One upright is needed at the hinge corner of a drone's battery box. It ties the box floor to the hub plate 165 mm above, and backs the thin side wall where two door hinges are screwed on.

Datum: the middle of the post's foot. An M3 screw comes up through the floor and another down through the plate, both on the post's centreline. Four M3 screws come through wall and hinge leaf from the side, on the same centreline, at heights of 38.75, 55.25, 108.75 and 125.25 mm. Between the hinge leaf and the battery there is 9.5 mm.

In a 3 g landing the floor pulls with 360 N, shared by ten posts. The light door adds little. Outdoor use, 100 a year.

The pull is only about 36 N, so threads and room set the section. The post is 6 mm thick, which gives 6 mm of tapped depth for the hinge screws and leaves 3.5 mm to the battery. It is 10 mm wide, with 3.5 mm of metal on each side of those holes and a broad face for the hinge leaf to lie on.

Flat bar of 6061-T6 comes in this section, so the post is sawn to 165 mm, drilled and tapped in a jig, and anodised. A round post would give the leaf only a line to bear on.

Each end has an M3 thread 10 mm deep in a 12 mm hole. The nearest side hole is 38.75 mm up, so the two never meet. The side holes go right through, which makes them easy to tap and clear of chips.

The part in FreeCAD (millimetres):

```python
"""Hinge post."""

import FreeCAD as App
import Part
from FreeCAD import Vector

M3 = 3
M3_CORE = 2.5
TAP_DEPTH, CORE_DEPTH = 10, 12  # blind M3 holes
ARM_Z = 653
PLATE_T = 2
HUB_GAP = 48
LOWER_TOP = ARM_Z - HUB_GAP / 2
HUB_BOTTOM = LOWER_TOP - PLATE_T
BOX_H = 165
FLOOR_TOP = HUB_BOTTOM - BOX_H
DOOR_POST = (6, 10)
HINGE_PITCH = 16.5
HINGE_Z = (509, 579)
HINGE_ROWS = (-HINGE_PITCH / 2, HINGE_PITCH / 2)
HINGE_POST_HOLES = [(0, z + row - FLOOR_TOP) for z in HINGE_Z for row in HINGE_ROWS]


def blind_thread(d, core, depth, core_depth):
    """A tapped hole that goes down from z = 0, to subtract."""
    down = Vector(0, 0, -1)
    thread = Part.makeCylinder(d / 2, depth, Vector(0, 0, 0), down)
    drill = Part.makeCylinder(core / 2, core_depth, Vector(0, 0, 0), down)
    return thread.fuse(drill).removeSplitter()


section = DOOR_POST
holes = HINGE_POST_HOLES
d = M3

bar = Part.makeBox(*section, BOX_H, Vector(-section[0] / 2, -section[1] / 2, 0))
tapped = blind_thread(M3, M3_CORE, TAP_DEPTH, CORE_DEPTH)
bar = bar.cut(tapped.translated(Vector(0, 0, BOX_H)))
bar = bar.cut(tapped.rotated(Vector(0, 0, 0), Vector(1, 0, 0), 180))
for y, z in holes:
    bar = bar.cut(Part.makeCylinder(d / 2, section[0], Vector(-section[0] / 2, y, z), Vector(1, 0, 0)))

result = bar.removeSplitter()
Part.show(result)
```
